When a drone's boom swings open, a sprung tongue drops over this stud and keeps it open in flight.

The stud crosses the boom's root, an aluminium sleeve of 32 mm outside diameter with the boom's tube bonded inside. Its axis is horizontal and leans 8 degrees from square. The tongue is 3 mm thick, has a 6.5 mm round eye, and lies 1 mm off the sleeve. Rubber buffers load the latch constantly: the tongue pulls the stud sideways with 86 N.

Electric leads run through the tube and pass at least 2.4 mm above and below the stud's axis; they must not chafe. The stud should also hold tube and sleeve together if the adhesive fails. It is never removed. Rain and grit reach it, and it is latched several times a day. The firm builds 600 a year.

A stud fixed in one thin wall would work loose, so this one goes right through sleeve and tube, and pins them together as well. It is turned from stainless 304, which resists rust and is soft enough to rivet.

The shank is 4 mm across, so it stays 0.4 mm clear of the leads. The pull acts about 2.5 mm outside the sleeve: 86 N x 2.5 mm / 6.3 mm³ = 34 MPa in bending, which is low.

The head is 6 mm across and 3.8 mm long. It goes right through the tongue and stands 0.2 mm out of it; as it leans, its inner end touches the sleeve at one edge only, and stays 0.4 mm off it at the axis. In the 6.5 mm eye it leaves 0.5 mm for dirt and for easy latching, and a 0.7 mm chamfer guides the eye over it. The shank is pressed in, and its far end is riveted over to 5.4 mm, low and smooth. No thread can loosen.

CAD program (build123d, mm):

```python
"""Latch stud. Pressed through root and boom, and riveted over."""

from build123d import *

STUD_D = 4
STUD_HEAD_D = 6
STUD_ENDS = (-1.7, 36)
STUD_GRIP = (2.1, 35.2)
STUD_RIVET_D = 5.4
ADD = Mode.ADD


def outline(points):
    """Sketch of a polygon; a third number rounds that corner."""
    with BuildSketch() as sketch:
        with BuildLine():
            Polyline([p[:2] for p in points], close=True)
        make_face()
        for p in points:
            if len(p) > 2 and p[2]:
                fillet(sketch.vertices().sort_by_distance((p[0], p[1], 0))[0], p[2])
    return sketch.sketch


def spun(points, mode=ADD):
    """Revolves a section of radius, height points about z."""
    add(revolve(Plane.XZ * outline(points), Axis.Z, mode=Mode.PRIVATE), mode=mode)


as_set = True

(top, end), (neck, far), head, r = STUD_ENDS, STUD_GRIP, STUD_HEAD_D / 2, STUD_D / 2
length = far + (end - far) * (STUD_RIVET_D / STUD_D) ** 2
tail = [(r, far), (STUD_RIVET_D / 2, far), (STUD_RIVET_D / 2, end), (0, end)] if as_set else [(r, length - 0.3), (r - 0.3, length), (0, length)]
with BuildPart() as stud:
    spun([(0, top), (head - 0.7, top), (head, top + 0.7), (head, neck), (r, neck), *tail])

result = stud.part
```
